- Holds a USB camera board behind a lens, and the socket for its cable.
- Datum: lens axis on the mount's rear face; z backwards, y up.
- Mount: M3 threads at x 0, y 21 and at x ±15.5, y −12.
- The camera board's front must lie at z 5.5. It is 24 mm square, with holes for 2.2 mm screws on a 19 mm square, centred on the axis.
- Its sensor, 9 × 9 mm, stands 0.8 mm in front of the board.
- Socket: GX12, with an M12 × 1 thread 7.5 mm long, a nut 14 mm across flats and 2.5 mm thick, and a rim 17.6 mm across. The cable leaves upwards and is plugged in by hand.
- The socket's wires run to the back of the board.
- Indoors; 30 a year.

Board and socket stand at right angles, so this is a plate with a shelf, printed in one piece in PETG. It lies on its front face, which makes the 5.5 mm between mount and board a plain layer height. Only the socket's hole needs support.

The plate is 39 × 50 mm. A 13 mm window clears the sensor and still leaves 4 mm to the board's pilot holes. The M3 heads pass the board's edge by 0.7 mm.

The shelf is 20 mm wide, 8 mm thick and reaches 19.5 mm back. The socket's centre is 9 mm from the front, so its rim stays behind the plate's face. The nut slides into a slot from behind, under 3 mm of shelf. The slot's hexagonal end keeps it from turning, so the socket is tightened from above with one spanner, and plugging in presses on the shelf, not on the wires.

The part in CadQuery (millimetres):

```python
"""Camera plate. Carries the camera board on its back, and the socket on a shelf."""

import math

import cadquery as cq

PRINT_PLAY = 0.3
CLEAR = {2: 2.2, 2.2: 2.5, 2.5: 2.8, 3: 3.4, 4: 4.5, 5: 5.5, 6: 6.6}  # clearance holes
PILOT = {2.2: 1.9, 2.9: 2.5}  # pilot holes for thread-forming screws
MOUNT_SCREWS = ((0, 21), (-15.5, -12), (15.5, -12))
PLATE_W = 39
PLATE_T = 5.5
PLATE_LOW = -16
PLATE_TOP = 34
SHELF_L, SHELF_W, SHELF_H, PLUG_X, PLUG_D = 19.5, 20, 8, 9, 12  # GX12 socket
PANEL_T, PANEL_NUT_AF, PANEL_NUT_H = 3, 14, 2.5  # its M12 x 1 nut
CAMERA_SCREWS = 19

plate = (
    cq.Workplane("XY", origin=(0, PLATE_LOW, 0))
    .box(PLATE_W, PLATE_TOP - PLATE_LOW, PLATE_T, centered=(True, False, False))
    .edges("|Z")
    .chamfer(0.6)
)
shelf = cq.Workplane("XY", origin=(0, PLATE_TOP - SHELF_H, 0)).box(
    SHELF_W, SHELF_H, SHELF_L, centered=(True, False, False)
)
plug = (
    cq.Workplane("XZ", origin=(0, PLATE_TOP, PLUG_X))
    .circle((PLUG_D + PRINT_PLAY) / 2)
    .extrude(SHELF_H)
)

# the socket's nut slides in from the back
nut_d = (PANEL_NUT_AF + PRINT_PLAY) / math.cos(math.pi / 6)
nut_h = PANEL_NUT_H + PRINT_PLAY
nut_plane = cq.Workplane("XZ", origin=(0, PLATE_TOP - PANEL_T, PLUG_X))
nut = nut_plane.polygon(6, nut_d).extrude(nut_h)
nut_way = nut_plane.box(nut_d, SHELF_L, nut_h, centered=(True, False, False))

window = (
    cq.Workplane("XY")
    .box(13, 13, PLATE_T, centered=(True, True, False))
    .edges("|Z")
    .fillet(2)
)
mount_holes = (
    cq.Workplane("XY").pushPoints(MOUNT_SCREWS).circle(CLEAR[3] / 2).extrude(PLATE_T)
)
camera_holes = (
    cq.Workplane("XY")
    .rarray(CAMERA_SCREWS, CAMERA_SCREWS, 2, 2)
    .circle(PILOT[2.2] / 2)
    .extrude(PLATE_T)
)

result = (
    plate.union(shelf)
    .cut(plug)
    .cut(nut.union(nut_way))
    .cut(window)
    .cut(mount_holes)
    .cut(camera_holes)
)
```
